The roof over a standing truck driver rests on two broad posts and, at the rear corner beside the driver, on a third, which should block as little of the view as possible. This third post stands upright on a 12 mm shoe plate and reaches the roof plate's underside 972 mm above it; the shoe's two M12 bolts lie 52 mm in front of and behind the post's axis and must take a spanner, and a rim under the roof has its inner face 26 mm to the side of the axis. It should bear a 750 kg pallet on the roof with a factor of two, 15 kN; 60 are needed a year.

A round tube looks equally slim from every side and has no edge towards the driver. The rim allows a radius of 26 mm, so I take a 50 mm tube, which clears it by 1 mm.

With a 5 mm wall its section is 707 mm², and 15 kN gives 21 MPa. Buckling is far off as well: with pinned ends and 972 mm of length, a tube of 181,000 mm⁴ holds about 400 kN by Euler, more than the steel's own yield load.

The tube is sawn square from S355 stock and welded to shoe and roof, so it needs no holes. Between its wall and the heads of the shoe's bolts there are about 16 mm for a spanner.

CAD program (build123d, mm):

```python
"""Stay."""

from build123d import *

CUT = Mode.SUBTRACT
STANDING = (Align.CENTER, Align.CENTER, Align.MIN)
TUBE_WALL = 5
DECK_TOP = 1300
ROOF = 2290
ROOF_T = 6
CEILING = ROOF - ROOF_T
SHOE_T = 12
PILLAR_Z = DECK_TOP + SHOE_T
STAY_D = 50
outer = STAY_D
inner = STAY_D - 2 * TUBE_WALL
length = CEILING - PILLAR_Z
edge = 0.0

with BuildPart() as part:
    Cylinder(outer / 2, length, align=STANDING)
    Cylinder(inner / 2, length, align=STANDING, mode=CUT)
    if edge:
        chamfer(part.edges().filter_by(GeomType.CIRCLE), edge)

result = part.part
```
